- Connects a hollow motor rotor to the drive screw inside it: 60 kN both ways, 70 kN peak, and 135 N m peak at up to 1,800 rpm.
- Datum: the rotor's rear end face, 104 mm across.
- Rotor: pilot bore 81 mm, 15 deep; twelve M6 threads on 92 mm.
- Screw: 39 mm, with a shoulder 14 ahead of the datum, then a 29.98 mm journal. Two opposite keys, 8 wide and 25 long, stand 3 proud of the journal.
- A lock nut, 45 mm across, clamps the screw from behind with 50 kN; its front face is 14 behind the datum.
- Room: a 111 mm bore in the fixed winding round it.
- 300 a year; must run true.

The screw is clamped between its shoulder and the lock nut, so the hub is 28 mm long. Half of it is a spigot of 80.94 mm, which centres the flange in the rotor. The rim behind it is 104 x 14 mm and clears the winding by 3.5 mm a side.

Pressing drives the screw rearward and tries to lift the flange off. Twelve M6 screws hold it: 70 kN / 12 = 5.8 kN each, or 290 MPa in a 20.1 mm² thread. Their circle lies only 5.5 mm outside the spigot, which keeps the rim's bending lever short. Pulling presses the flange onto the rotor.

For torque, each key carries 135 N m / (2 x 15 mm) = 4.5 kN on about 17 x 3.2 mm, or 83 MPa. Two opposite keyways also keep the part balanced.

It is turned from 42CrMo4 bar, drilled on the mill, and the keyways are broached right through.

The part in FreeCAD (millimetres):

```python
"""Rotor flange."""

import math
import FreeCAD as App
import Part
from FreeCAD import Vector

REAR = Vector(0, 1, 0)
CLEARANCE = {2.5: 2.7, 3: 3.4, 4: 4.5, 5: 5.5, 6: 6.6, 8: 9, 12: 13.5}
EDGE = 0.5  # chamfer on turned edges
SLIP = 0.06


def polar(radius, angle, y=0):
    """A point at that angle from +x toward +z."""
    return Vector(radius * math.cos(math.radians(angle)), y, radius * math.sin(math.radians(angle)))


def spaced(count, first=0):
    return [first + k * 360 / count for k in range(count)]


TUBE_COLLAR_D = 104
TUBE_PILOT_D = 81
TUBE_PILOT_L = 14
ROTOR_CIRCLE, ROTOR_ANGLES, ROTOR_THREAD = 92, spaced(12, 15), (6, 13)
ROTOR_FLANGE_T, JOURNAL_D = 14, 30
HUB_L = TUBE_PILOT_L + ROTOR_FLANGE_T
HUB_KEY = (8, 7, 25)
HUB_KEYWAY = 3.3

# corners (diameter, y)
ROTOR_FLANGE_OUTSIDE = [
    (TUBE_PILOT_D - SLIP - 2 * EDGE, -TUBE_PILOT_L),
    (TUBE_PILOT_D - SLIP, -TUBE_PILOT_L + EDGE),
    (TUBE_PILOT_D - SLIP, 0),
    (TUBE_COLLAR_D - 2 * EDGE, 0),
    (TUBE_COLLAR_D, EDGE),
    (TUBE_COLLAR_D, ROTOR_FLANGE_T - EDGE),
    (TUBE_COLLAR_D - 2 * EDGE, ROTOR_FLANGE_T),
]
ROTOR_FLANGE_INSIDE = [
    (JOURNAL_D + 2 * EDGE, -TUBE_PILOT_L),
    (JOURNAL_D, -TUBE_PILOT_L + EDGE),
    (JOURNAL_D, ROTOR_FLANGE_T - EDGE),
    (JOURNAL_D + 2 * EDGE, ROTOR_FLANGE_T),
]


def half_section(outside, inside):
    points = [Vector(d / 2, y, 0) for d, y in outside + inside[::-1]]
    return Part.Face(Part.makePolygon(points + points[:1]))


flange = half_section(ROTOR_FLANGE_OUTSIDE, ROTOR_FLANGE_INSIDE).revolve(Vector(0, 0, 0), REAR, 360)

# two keyways
key_w = JOURNAL_D + 2 * HUB_KEYWAY
keyways = Part.makeBox(key_w, 2 * HUB_L, HUB_KEY[0], Vector(-key_w / 2, -HUB_L, -HUB_KEY[0] / 2))
flange = flange.cut(keyways)

holes = [
    Part.makeCylinder(CLEARANCE[ROTOR_THREAD[0]] / 2, ROTOR_FLANGE_T, polar(ROTOR_CIRCLE / 2, angle), REAR)
    for angle in ROTOR_ANGLES
]
flange = flange.cut(holes)

result = flange
Part.show(result)
```
